This plate hangs a camera platform on the tilt drive, from one side only. Datums are the tilt axis and the drive's output face, which is 76 mm across and stands 1 mm proud of its housing. It has ten M4 threads and two 5 mm pins, all at 30° steps on a 57 mm circle, the pins level with the axis. Inside it turns the drive's hollow input shaft, 35 mm across, which stands 1 mm beyond the face and must not be touched. A 20 mm cable tube is pressed in on the axis, from 3 to 14 mm beyond the face. The platform's underside is 40 mm above the axis; its M8 screws at ±40 and ±56 mm and its 4 mm pins at ±26 mm stand 9 mm from the face. A fixed post with a 20 mm pad, 92 mm below the axis, must stop the tilt at 42° each way. The load is 540 N at 115 mm from the face, and the drive can push with 150 N m. 40 a year.

The platform pulls on the plate's upper edge, so the edge must take M8 threads. At 18.7 mm thickness each has at least 5 mm of metal on both sides. The overhang gives 540 × 106 = 57 N m: 7 MPa across the 132 mm width, and about 1,500 N in each of the four screws.

It is milled from 6061-T6 plate, with the recess for the output, the two pin holes and the tube's seat cut in one set-up, so that the tube runs true. The recess is 0.7 mm deep, which leaves a 0.3 mm gap to the drive's housing. The two pins centre the plate; ten counterbored M4 screws hold it.

Two horns form the stops. Their flanks run 10 mm beside a line through the axis, the pad's radius, so they land on it at exactly 42°. At full torque that is 150/0.092 = 1,630 N, about 14 MPa at the horn's 40 mm wide root.

The model, in build123d:

```python
"""Cradle cheek. The tilt axis is z, pointing away from the drive, and y points up; the drive's output face lies at z = 21."""

import math
from build123d import *

PITCH = {3: 0.5, 4: 0.7, 5: 0.8, 6: 1, 8: 1.25, 10: 1.5, 12: 1}
CLEARANCE = {3: 3.4, 4: 4.5, 5: 5.5, 6: 6.6, 8: 9}
COUNTERBORE = {4: 8, 5: 9.5, 6: 11, 8: 14.5}
LEAD_IN = 0.5
DOWEL_L, REAM_STOCK = 16, 0.1  # m6, pressed half-way into one piece; the other slips over it, H7
SMALL_DOWEL = 4
TILT_Z = 1250
TILT_STOP, TILT_STOP_R, STOP_BUSH = 42, 92, (8.2, 20, 22)  # the cheek's horns meet a padded post
WAVE_FACE = 21
WAVE_OUT_D = 76
WAVE_OUT_PCD = 57
TUBE_D = 18
TUBE_SEAT = 20
TUBE_SEAT_Z = (24, 35)
OUTPUT_PILOT, OUTPUT_PIN = 0.7, (5, 10, 5)  # the reducer's output stands only 1 proud, so two pins in its bolt circle lead, centre and clock what it carries
CHEEK_DOWEL_Y = (-26, 26)
CHEEK_T, CHEEK_R, CHEEK_SCREW_Y = 18, 46, (-56, -40, 40, 56)
PLATFORM_LOW = 1290
CUT, CENTRE = Mode.SUBTRACT, [(0, 0)]


def polar(radius, angle):
    return radius * math.cos(math.radians(angle)), radius * math.sin(math.radians(angle))


def circle_of(diameter, count, start=0):
    return [polar(diameter / 2, start + 360 * k / count) for k in range(count)]


def moved(points, by=(0, 0), turn=0):
    """The points shifted, then turned about the origin."""
    c, s = polar(1, turn)
    return [((x + by[0]) * c - (y + by[1]) * s, (x + by[0]) * s + (y + by[1]) * c, *rest) for x, y, *rest in points]


def both_sides(half):
    """An outline from its half at +x."""
    return half + [(-x, *rest) for x, *rest in reversed(half)]


OUTPUT_PINS = circle_of(WAVE_OUT_PCD, 2)
OUTPUT_SCREWS = [p for p in circle_of(WAVE_OUT_PCD, 12) if p not in OUTPUT_PINS]


def outline(corners, plane=Plane.XY):
    """A sketch through corners (x, y), or (x, y, radius) where they are round."""
    with BuildSketch(plane) as sketch:
        points = [c[:2] for c in corners]
        clockwise = sum(a[0] * b[1] - a[1] * b[0] for a, b in zip(points, points[1:] + points[:1])) < 0
        Polygon(*(points[::-1] if clockwise else points), align=None)
        for x, y, radius in (c for c in corners if len(c) > 2 and c[2]):
            fillet(sketch.vertices().sort_by_distance((x, y, 0))[0], radius)
    return sketch.sketch


def prism(corners, z0, z1, plane=Plane.XY, mode=Mode.ADD):
    extrude(outline(corners, plane.offset(min(z0, z1))), abs(z1 - z0), dir=plane.z_dir, mode=mode)


def boss(diameter, z0, z1, at=CENTRE, plane=Plane.XY, mode=Mode.ADD):
    with BuildSketch(plane.offset(min(z0, z1))) as sketch:
        with Locations(*at):
            Circle(diameter / 2)
    extrude(sketch.sketch, abs(z1 - z0), dir=plane.z_dir, mode=mode)


def bore(diameter, z0, z1, at=CENTRE, plane=Plane.XY):
    boss(diameter, z0, z1, at, plane, CUT)


def tapped(size, mouth, depth, at=CENTRE, plane=Plane.XY):
    """Blind threads from z = mouth, over depth (signed); the tap drill goes two pitches further."""
    bore(size, mouth, mouth + depth, at, plane)
    bore(size - PITCH[size], mouth, mouth + depth + math.copysign(2 * PITCH[size], depth), at, plane)


def reamed(size, mouth, way, at=CENTRE, plane=Plane.XY):
    """Blind holes for half a dowel, from z = mouth along way (1 or -1)."""
    bore(size, mouth, mouth + way * (DOWEL_L / 2 + 1), at, plane)
    bore(size - REAM_STOCK, mouth, mouth + way * (DOWEL_L / 2 + 2), at, plane)


def counterbored(size, face, seat, end, at, plane=Plane.XY):
    bore(CLEARANCE[size], face, end, at, plane)
    bore(COUNTERBORE[size], face, seat, at, plane)


def lead_in(diameter, mouth, way, at=CENTRE, plane=Plane.XY, size=LEAD_IN):
    """A 90 degree cone at the mouth of holes that run from there along way (1 or -1)."""
    radii = (diameter / 2 + size, diameter / 2)[::way]
    with Locations(*[plane.location * Pos(x, y, mouth + way * size / 2) for x, y in at]):
        Cone(*radii, size, mode=CUT)


def output_seat(top, grip):
    """What a piece needs to sit on a reducer's output and carry the cable tube."""
    bore(WAVE_OUT_D + 0.2, WAVE_FACE - OUTPUT_PILOT, WAVE_FACE)
    bore(40, WAVE_FACE, TUBE_SEAT_Z[0])
    bore(TUBE_SEAT, *TUBE_SEAT_Z)
    lead_in(TUBE_SEAT, TUBE_SEAT_Z[0], 1)
    bore(TUBE_D - 1, TUBE_SEAT_Z[1], top)
    counterbored(4, top, WAVE_FACE + grip, WAVE_FACE, OUTPUT_SCREWS)
    bore(OUTPUT_PIN[0], WAVE_FACE, top, OUTPUT_PINS)


top, half = PLATFORM_LOW - TILT_Z, CHEEK_SCREW_Y[-1] + 10
flank, tip = STOP_BUSH[1] / 2, -TILT_STOP_R - 9
horn = moved([(flank, -50, 9), (flank, tip, 4), (flank + 18, tip, 6)], turn=TILT_STOP)
with BuildPart() as cheek:
    prism(both_sides([(20, -CHEEK_R, 20), *horn, (half, 10, 15), (half, top)]), WAVE_FACE - OUTPUT_PILOT, WAVE_FACE + CHEEK_T)
    output_seat(WAVE_FACE + CHEEK_T, 11)
    tapped(8, -top, 15, [(y, WAVE_FACE + CHEEK_T / 2) for y in CHEEK_SCREW_Y], Plane.XZ)
    reamed(SMALL_DOWEL, -top, 1, [(y, WAVE_FACE + CHEEK_T / 2) for y in CHEEK_DOWEL_Y], Plane.XZ)

result = cheek.part
```
